We need the outer wall that closes the foot of a driverless pallet stacker on its front and both flanks. Right and left are as seen from in front, looking rearward. Measure x to the right from the truck's centreline, y rearward from the wall's front face, z from the floor.

- It ends against a bulkhead at y 478, which is 900 wide, and spans z 35 to 360.
- A scanner recess needs the front open between x ±292, from z 165 upward.
- A guard bolts on in front with four M10 at x ±60 and ±170, z 80. Its 4 mm lead enters at x 243, z 48.
- On the right flank a charging pod takes four M6 screws at y 356 and 446, z 232 and 318. Its leads need 25 mm grommets at y 401, z 252, 290 and 324.
- Inside, a shelf is welded to each flank at z 170 to 185 and pushes up with 2 kN.

Expect knocks from pallets, indoors. 200 a year.

The wall has to wrap three sides, carry two shelves and survive knocks, so I make it from one piece of 8 mm S235, laser-cut flat with every hole and then rolled at two corners. Three plates would need two upright welds, ground smooth, just where pallets hit.

The corners have a 110 mm outer radius. That is gentle for 8 mm plate and leaves no sharp edge to catch a load.

The thickness also serves the pod: its M6 screws go into tapped holes with eight pitches of thread, so no nuts are needed inside. The guard's bolts get 11 mm clearance holes, and the bumper lead a 9 mm one.

The recess is cut out through the top edge, with 5 mm corner radii. Below it a band 130 mm high stays whole and ties the two flanks together, and the guard bolts to that band.

The part in CadQuery (millimetres):

```python
"""Skirt."""

import cadquery as cq


def grid(us, vs):
    return [(u, v) for u in us for v in vs]


PASS = {3: 3.4, 4: 4.5, 5: 5.5, 6: 6.6, 8: 9, 10: 11, 12: 13.5, 16: 17.5}  # ISO 273 clearance holes
GROMMET = 25
WIDTH, CLEARANCE, SKIRT_TOP, SKIRT_T, SKIRT_R = 900, 35, 360, 8, 110
HALF = WIDTH / 2
RECESS_X = 292
RECESS_Z = 165
RECESS_T = 5
BULK_Y = 478
GUARD_X = 240
GUARD_BOLTS = grid((-170, -60, 60, 170), [80])
BUMPER_T = 6
BUMPER_H = 26
POD_Y = (330, 472)
POD_SCREWS = grid((356, 446), (232, 318))
CONTACT_Z = (252, 290)
PILOT_Z = 324
POD_MID = sum(POD_Y) / 2
POD_TERMINALS = grid([POD_MID], (*CONTACT_Z, PILOT_Z))
BUMPER_LEAD_X = GUARD_X + BUMPER_T / 2

height = SKIRT_TOP - CLEARANCE
inside = (
    cq.Workplane("XY", origin=(0, SKIRT_T, CLEARANCE))
    .box(WIDTH - 2 * SKIRT_T, BULK_Y, height, centered=(True, False, False))
    .edges("|Z and <Y")
    .fillet(SKIRT_R - SKIRT_T)
)
recess = (
    cq.Workplane("XY", origin=(0, 0, RECESS_Z))
    .box(2 * RECESS_X, SKIRT_T, 2 * SKIRT_TOP - RECESS_Z, centered=(True, False, False))
    .edges("|Y")
    .fillet(RECESS_T)
)

front = cq.Workplane("XZ")
guard_holes = front.pushPoints(GUARD_BOLTS).circle(PASS[10] / 2).extrude(-SKIRT_T)
bumper_hole = front.pushPoints([(BUMPER_LEAD_X, CLEARANCE + BUMPER_H / 2)]).circle(9 / 2).extrude(-SKIRT_T)

flank = cq.Workplane("YZ", origin=(HALF - SKIRT_T, 0, 0))
pod_holes = flank.pushPoints(POD_SCREWS).circle(6 / 2).extrude(SKIRT_T)
terminal_holes = flank.pushPoints(POD_TERMINALS).circle(GROMMET / 2).extrude(SKIRT_T)

skirt = (
    cq.Workplane("XY", origin=(0, 0, CLEARANCE))
    .box(WIDTH, BULK_Y, height, centered=(True, False, False))
    .edges("|Z and <Y")
    .fillet(SKIRT_R)
    .cut(inside)
    .cut(recess)
    .cut(guard_holes)
    .cut(bumper_hole)
    .cut(pod_holes)
    .cut(terminal_holes)
)

result = skirt
```
